A drone's folding arm is locked open by hand, in gloves and without tools, by a collar that slides on the arm's 40 mm tube and wedges the two hinge halves together against 75 N m of bending. From the joint face outward, the halves share a cone that narrows at 3.5 degrees a side, from 52.7 mm diameter at 9 mm to 50.4 mm at 28 mm where the tongue of one half ends, and the outer half, which is aluminium, has an M46 x 2 male thread from 33 to 58 mm. Hinge knuckles fill the first 9 mm on one side, a hose passes 29 mm below the tube's axis, vibration must not turn the collar back, dust and spray must stay off the thread, and 4,000 are needed a year.

The collar is a nut with a conical mouth. Locked, the mouth stands 12 mm from the joint face, which leaves 3 mm before the knuckles for wear. It covers 16 mm of the tongue. Nine turns move it 18 mm and clear the tongue, with some thread still engaged.

I die-cast it in A380 so that the 30 grip flutes come free, then turn the cone, thread and bore in one chucking to keep them concentric. Aluminium galls on aluminium, so the cone and thread need a dry lubricant.

The hose limits the outside to 56.5 mm. That leaves about 1.4 mm of wall under the flutes at the mouth, the thinnest place and the one to watch in tests.

Behind the thread the collar runs on over the tube, to 72 mm in all. A 44 mm groove there holds an O-ring of 2.5 mm cord in a 2 mm gap. Its drag resists turning back, and it keeps dirt out from behind.

CAD program (CadQuery, mm):

```python
"""Lock collar. Along z from its mouth, whose cone wedges the tongue of the hinge's inner half."""

import math
import cadquery as cq

TONGUE_OUT = 26.9
TONGUE_WEDGE = 3.5
LOCK_THREAD = 46
COLLAR_L, COLLAR_D, COLLAR_GRIP, COLLAR_NECK, COLLAR_LIP_D, COLLAR_FLUTES = 72, 56.5, 38, 58, 50, 30
COLLAR_FROM = 12
COLLAR_NUT, COLLAR_RELIEF, COLLAR_THROAT = (23, 50), 3.4, 41.4
LOCK_RING_Z = 66
LOCK_RING_GROOVE = (44, 3.4)


def tongue_radius(x):
    return TONGUE_OUT - x * math.tan(math.radians(TONGUE_WEDGE))


COLLAR_GROOVE = (COLLAR_NECK, COLLAR_NECK + 3, COLLAR_LIP_D - 2)

r, lip, (nut0, nut1), thread = COLLAR_D / 2, COLLAR_LIP_D / 2, COLLAR_NUT, LOCK_THREAD / 2
mouth, throat = tongue_radius(COLLAR_FROM), tongue_radius(COLLAR_FROM + nut0)
relief, bore, (groove, wide) = nut1 + COLLAR_RELIEF, COLLAR_THROAT / 2, LOCK_RING_GROOVE
inside = [
    (bore, COLLAR_L), (bore, relief), (thread + 0.2, relief), (thread + 0.2, nut1),
    (thread, nut1), (thread, nut0), (throat, nut0), (mouth, 0)]
collar = (
    cq.Workplane("XZ")
    .polyline([(r, 0), (r - 0.5, COLLAR_GRIP), (lip, COLLAR_NECK), (lip - 0.2, COLLAR_L), *inside])
    .close()
    .revolve(360, (0, 0, 0), (0, 1, 0))
)

flute = (
    cq.Workplane(cq.Plane(origin=(0, 0, -1), xDir=(0, 1, 0), normal=(-0.015, 0, 1)))
    .circle(1.6)
    .extrude(COLLAR_NECK)
    .val()
)
flutes = (
    cq.Workplane("XY")
    .polarArray(r + 0.9, 180 / COLLAR_FLUTES, 360, COLLAR_FLUTES)
    .eachpoint(lambda loc: flute.moved(loc))
)
collar = collar.cut(flutes)

z0, z1, d = COLLAR_GROOVE
collar = collar.cut(cq.Workplane("XY", origin=(0, 0, z0)).circle(r).circle(d / 2).extrude(z1 - z0))
collar = collar.cut(cq.Workplane("XY", origin=(0, 0, LOCK_RING_Z - wide / 2)).circle(groove / 2).extrude(wide))

result = collar
```
